A rotating ball-screw nut raises and lowers a robot's tool. Design the pulley that turns it.

Let z = 0 be the nut's lower end face, z counted downward. The nut's body is 39.5 mm in diameter and reaches up from there; at z = -10 its fixed bearing begins. The face has M5 threads on a 31 mm circle, four at 90°. A 20 mm shaft runs through and moves up and down past the pulley. Below, a hollow of 70 mm diameter is free as far as z = 13, screw heads included.

The belt: GT type, 3 mm pitch, 9 mm wide, middle at z = -4. The motor's pulley has 32 teeth, and the nut must turn 1.69 times slower. Peak torque at the nut is 1.8 N m. The belt is guided at the motor. 1,500 a year.

Since the belt runs above the nut's end face, the pulley has to be a cup that slips over the nut. 32 × 1.69 gives 54 teeth, about 51 mm across the tips. With a 39.5 mm bore, some 4.5 mm of wall remains under the grooves.

The cup is 9 mm deep and ends 1 mm short of the fixed bearing. It centres on the nut's body, so the screws need only clamp. Its floor is 4 mm thick, with four 5.5 mm holes and a 22 mm opening that leaves 1 mm round the shaft. M5 heads then end at z = 9, within the free hollow.

The teeth run over the full 13 mm, as the belt is guided elsewhere and flanges would only add parts. I turn it from toothed 6061 bar and anodise it.

CAD program (FreeCAD, mm):

```python
"""Screw pulley."""

import FreeCAD as App
import Part
from FreeCAD import Vector
from math import cos, pi, radians, sin, sqrt

UP = Vector(0, 0, 1)


def circle(d, count, start=0.0, centre=(0, 0)):
    """The places of a bolt circle."""
    return [(centre[0] + d / 2 * cos(a), centre[1] + d / 2 * sin(a)) for a in (radians(start + 360 * k / count) for k in range(count))]


CLEAR = {3: 3.4, 4: 4.5, 5: 5.5, 8: 9}
LEAD_IN = 0.5
SHAFT_D = 20
NUT_HUB = 39.5
NUT_FACE_BOLTS = 31
GT3 = dict(pitch=3, cord=0.38, back=1.27, radius=0.85, depth=1.17, edge=0.25)
FLANK_ANGLE = 6
LIFT_BELT = dict(form=GT3, teeth=(32, 54), length=306, width=9)


def turned(profile, at=(0, 0)):
    """Revolves a closed row of (radius, z) about an upright axis."""
    points = [Vector(at[0] + r, at[1], z) for r, z in profile]
    face = Part.Face(Part.makePolygon(points + points[:1]))
    return face.revolve(Vector(at[0], at[1], 0), UP, 360)


def bore(d, z0, z1, at=(0, 0), lead=LEAD_IN):
    """A bore entered at z0, with its lead-in."""
    way = 1 if z1 > z0 else -1
    return turned([(0, z0), (d / 2 + lead, z0), (d / 2, z0 + way * lead), (d / 2, z1), (0, z1)], at)


def holes(places, d, z0, z1):
    """Holes of one size between two heights."""
    return [Part.makeCylinder(d / 2, abs(z1 - z0), Vector(x, y, min(z0, z1))) for x, y in places]


def tip_radius(form, teeth):
    return round(teeth * form["pitch"] / pi / 2 - form["cord"], 2)


def rim_outline(form, teeth):
    """The section of a pulley bar: round grooves with slightly open flanks, and rounded tips."""
    tip, r, flank = tip_radius(form, teeth), form["radius"], radians(FLANK_ANGLE)
    edge = form["edge"]
    root = tip - form["depth"]
    x, y = root + r * (1 - sin(flank)), r * cos(flank)

    # centre of the tip rounding, tangent to the flank and to the tip circle
    along = Vector(cos(flank), sin(flank), 0)
    across = Vector(-sin(flank), cos(flank), 0)
    offset = r + edge - (root + r) * sin(flank)
    centre = along * sqrt((tip - edge) ** 2 - offset ** 2) + across * offset
    outward = Vector(centre).normalize()

    flank_end = centre - across * edge
    round_mid = centre + (outward - across).normalize() * edge
    round_end = outward * tip

    def low(p):
        return Vector(p.x, -p.y, 0)

    step = 2 * pi / teeth
    land_mid = Vector(tip * cos(step / 2), tip * sin(step / 2), 0)
    next_start = App.Rotation(UP, 360 / teeth).multVec(low(round_end))
    groove = [
        Part.Arc(low(round_end), low(round_mid), low(flank_end)).toShape(),
        Part.LineSegment(low(flank_end), Vector(x, -y, 0)).toShape(),
        Part.Arc(Vector(x, -y, 0), Vector(root, 0, 0), Vector(x, y, 0)).toShape(),
        Part.LineSegment(Vector(x, y, 0), flank_end).toShape(),
        Part.Arc(flank_end, round_mid, round_end).toShape(),
        Part.Arc(round_end, land_mid, next_start).toShape(),
    ]
    edges = [e.rotated(Vector(0, 0, 0), UP, 360 * k / teeth) for k in range(teeth) for e in groove]
    return Part.Face(Part.Wire(edges))


def toothed(form, teeth, z0, z1):
    return rim_outline(form, teeth).translated(Vector(0, 0, z0)).extrude(Vector(0, 0, z1 - z0))


NUT_PULLEY_BORE, NUT_WEB = SHAFT_D + 2, 4
SCREW_PULLEY = dict(form=LIFT_BELT["form"], teeth=LIFT_BELT["teeth"][1], pilot=9, width=13, screws=4)


def nut_pulley(form, teeth, pilot, width, screws):
    """Bears on its nut's face at z = 0 and centres on the nut's hub."""
    pulley = toothed(form, teeth, -pilot, width - pilot)
    pulley = pulley.cut(bore(NUT_HUB, -pilot, 0))
    for hole in holes([(0, 0)], NUT_PULLEY_BORE, 0, NUT_WEB):
        pulley = pulley.cut(hole)
    for hole in holes(circle(NUT_FACE_BOLTS, screws), CLEAR[5], 0, NUT_WEB):
        pulley = pulley.cut(hole)
    return pulley


result = nut_pulley(**SCREW_PULLEY)
Part.show(result)
```
